A slim water logger, 22 mm in diameter and 0.28 kg, rides outside a vehicle's conical bow, and this part holds its front end. The logger's axis runs parallel to the bow's outline at mid-height, 30 mm outside it and 28 mm below it; the cone has a half angle of 21.5 degrees and a radius of about 137 mm here. From the logger's nose, an M4 thread enters the top of its body at 20 mm. Two M4 threads lie in a rail behind the skin at 5 and 35 mm, 17 mm above the logger's axis. Their screws have 5 mm shoulders, 15 mm long, that bottom on the rail, and 9.5 mm heads. The 3.5 mm skin between must slide about 4 mm as it shrinks at depth. It works in seawater to 6,000 m, and two are made a year.

The load is a few newtons, so the shape matters more than strength: one side must fit a cone, another a cylinder. Printed PA12 gives both surfaces without a mould or a special set-up, and it does not corrode.

The block is 46 mm long and 20 mm high. It sits over the logger with an 11 mm radius saddle, and a single M4 screw pulls the logger up into it. That head is sunk 5 mm.

The two shoulder screws pass through 5.3 mm holes. Their heads sit in 10 mm counterbores whose floors lie 14.8 mm from the rail. With 15 mm under the heads, 0.2 mm of play is left, so the bracket is held but does not clamp the skin, which can slide beneath it. The logger screw stands midway between the two counterbores, with at least 6.7 mm of nylon to each side. The thinnest wall is the 1 mm between each counterbore and the crown of the saddle; the logger screw pulls against the solid nylon between them.

The part in build123d (millimetres):

```python
"""Fore logger bracket."""

import functools
import math
from bisect import bisect
from collections import namedtuple
from build123d import *

MID_X, HULL_R = 1420, 365
CROWN_R, CROWN_ANGLE, SHOULDER_R = 3420, 6, 1980
BOW_ANGLE, STERN_ANGLE, FLARE_R, FLARE_ANGLE = 21.5, 23, 300, 10
BOW_X = 220
HULL_END = 2526
SKIN = 3.5
SHELL_SCREW_Z = 11
SCREW_SHOULDER_D = 5
SCREW_HEAD = (9.5, 2.2)
HEAD_PLAY = 0.4
SCREW_SHOULDERS = {"Shell screw": 4.5, "Edge screw": 5, "Bracket screw": 15}
PLATE = 5
RAIL_LINE = dict(top=HULL_R - 0.4, shoulder=SHOULDER_R - 5, bow=21.65)
LOGGER_X, LOGGER_D, LOGGER_L, LOGGER_Z, LOGGER_OFF = 305, 22, 218, -28, 30
BRACKETS = ((20, 46), (182, 60))  # place along the logger, length
BRACKET_Z, BRACKET_SCREW = (-22, -2), 15
CLEAR = {3: 3.4, 4: 4.5, 5: 5.5, 6: 6.6, 8: 9}
HEAD = {3: 5.5, 4: 7, 5: 8.5, 6: 10, 8: 13}
Y = Vector(0, 1, 0)
Z = Vector(0, 0, 1)
FROM_FLOOR = (Align.CENTER, Align.CENTER, Align.MIN)


def sin(degrees):
    return math.sin(math.radians(degrees))


def cos(degrees):
    return math.cos(math.radians(degrees))


def spot(at, z_dir, x_dir=None):
    return Location(Plane(at, x_dir, z_dir) if x_dir else Plane(at, z_dir=z_dir))


Bore = namedtuple("Bore", "at along d depth thread sink", defaults=(0, 0))


def tapped_through(at, along, d, wall):
    return Bore(Vector(at), along, d, wall + 1, wall + 1)


def disc(d, z0, z1, at=(0, 0), mode=Mode.ADD):
    with Locations((*at, z0)):
        Cylinder(d / 2, z1 - z0, align=FROM_FLOOR, mode=mode)


@functools.cache
def knots(inset=0, top=HULL_R, shoulder=SHOULDER_R, bow=BOW_ANGLE):
    """Station, radius and slope at each end of the line's arcs and cones, inset from the skin."""
    line = []
    for way, angle in ((-1, bow), (1, STERN_ANGLE)):
        x, r = CROWN_R * sin(CROWN_ANGLE), top - CROWN_R * (1 - cos(CROWN_ANGLE))
        line.append((MID_X + way * x, r, -way * CROWN_ANGLE))
        x, r = x + shoulder * (sin(angle) - sin(CROWN_ANGLE)), r - shoulder * (cos(CROWN_ANGLE) - cos(angle))
        line.append((MID_X + way * x, r, -way * angle))
        end = -20 if way < 0 else HULL_END - FLARE_R * (sin(angle) - sin(FLARE_ANGLE))
        r -= (abs(end - MID_X) - x) * sin(angle) / cos(angle)
        line.append((end, r, -way * angle))
    r -= FLARE_R * (cos(FLARE_ANGLE) - cos(STERN_ANGLE))
    line += [(HULL_END + s * cos(FLARE_ANGLE), r - s * sin(FLARE_ANGLE), -FLARE_ANGLE) for s in (0, 50)]
    return [(x + inset * sin(a), r - inset * cos(a), a) for x, r, a in sorted(line)]


def skin(x, inset=0, **line):
    """Radius and slope at a station."""
    points = knots(inset, **line)
    k = bisect([p[0] for p in points], x)
    (x0, r0, a0), (x1, _, a1) = points[k - 1], points[k]
    if a0 == a1:
        return r0 + (x - x0) * sin(a0) / cos(a0), a0
    arc = (x1 - x0) / (sin(a0) - sin(a1))
    a = math.degrees(math.asin(sin(a0) - (x - x0) / arc))
    return r0 + arc * (cos(a) - cos(a0)), a


def radius(x, inset=0, **line):
    return skin(x, inset, **line)[0]


def meridian(x0, x1, inset, **line):
    stations = [x0, *(p[0] for p in knots(inset, **line) if x0 + 1 < p[0] < x1 - 1), x1]
    for a, b in zip(stations, stations[1:]):
        points = [(x, radius(x, inset, **line)) for x in (a, (a + b) / 2, b)]
        if skin(a + 0.5, inset, **line)[1] == skin(b - 0.5, inset, **line)[1]:
            Line(points[0], points[2])
        else:
            ThreePointArc(*points)


def strip(x0, x1, outer, inner=None, bore=0, **line):
    """The half section from x0 to x1, between two insets or from one inset down to a bore's radius."""
    with BuildSketch() as sketch:
        with BuildLine():
            meridian(x0, x1, outer, **line)
            if inner is None:
                Line((x0, bore), (x1, bore))
            else:
                meridian(x0, x1, inner, **line)
            for x in (x0, x1):
                Line((x, radius(x, outer, **line)), (x, bore if inner is None else radius(x, inner, **line)))
        make_face()
    return sketch.sketch


def on_rail(point, normal):
    """Where the line through a point of the +y side meets the rail's outer face."""
    for _ in range(4):
        point = point - normal * ((point.Y - radius(point.X, SKIN, **RAIL_LINE)) * normal.Y)
    return point


LOGGER_WAY, LOGGER_OUT = Vector(cos(BOW_ANGLE), -sin(BOW_ANGLE), 0), Vector(-sin(BOW_ANGLE), -cos(BOW_ANGLE), 0)
LOGGER_AT = Vector(LOGGER_X + LOGGER_OFF * sin(BOW_ANGLE), -radius(LOGGER_X + LOGGER_OFF * sin(BOW_ANGLE)), LOGGER_Z) + LOGGER_OUT * LOGGER_OFF
BRACKET_SCREWS = [LOGGER_AT + LOGGER_WAY * (s + k * BRACKET_SCREW) - LOGGER_OUT * LOGGER_OFF + Z * (-SHELL_SCREW_Z - LOGGER_Z) for s, _ in BRACKETS
    for k in (-1, 1)]


def upturned(v):
    return Vector(v.X, -v.Y, -v.Z)


def rail_bore(point, normal):
    return tapped_through(on_rail(point, normal), -normal, 4, PLATE)


BRACKET_THREADS = [rail_bore(upturned(p), upturned(LOGGER_OUT)) for p in BRACKET_SCREWS]
LOGGER_FRAME = spot(LOGGER_AT, Z, LOGGER_WAY)
BRACKET_SEATS = [(LOGGER_FRAME.inverse() * Pos(upturned(b.at))).position for b in BRACKET_THREADS]  # where the screws' shoulders meet the rail


def logger_bracket(at, length):
    low, high = (z - LOGGER_Z for z in BRACKET_Z)
    with BuildPart() as bow:
        revolve(strip(BOW_X, LOGGER_X + 2 * LOGGER_L, -0.1), Axis.X)
    with BuildPart() as piece:
        with BuildSketch(Plane.XY.offset(low)):
            with Locations((at, LOGGER_OFF / 2)):
                RectangleRounded(length, LOGGER_OFF + 16, 3)
        extrude(amount=high - low)
        add(bow.part.moved(LOGGER_FRAME.inverse()), mode=Mode.SUBTRACT)
        with BuildSketch(Plane.YZ):
            Circle(LOGGER_D / 2)
        extrude(amount=LOGGER_L - 20, mode=Mode.SUBTRACT)
        with BuildSketch(Plane.YZ.offset(LOGGER_L - 21)):
            Circle(LOGGER_D / 2 + 1.5)
        extrude(amount=40, mode=Mode.SUBTRACT)
        disc(CLEAR[4], low, high, (at, 0), Mode.SUBTRACT)
        disc(HEAD[4] + 1, high - 5, high, (at, 0), Mode.SUBTRACT)
        for seat in (p for p in BRACKET_SEATS if abs(p.X - at) < length / 2):
            with Locations(spot(seat, -Y)):
                disc(SCREW_SHOULDER_D + 0.3, 0, LOGGER_OFF, mode=Mode.SUBTRACT)
                disc(SCREW_HEAD[0] + 0.5, SCREW_SHOULDERS["Bracket screw"] - HEAD_PLAY / 2, 2 * LOGGER_OFF, mode=Mode.SUBTRACT)
    return piece.part


result = logger_bracket(*BRACKETS[0])
```
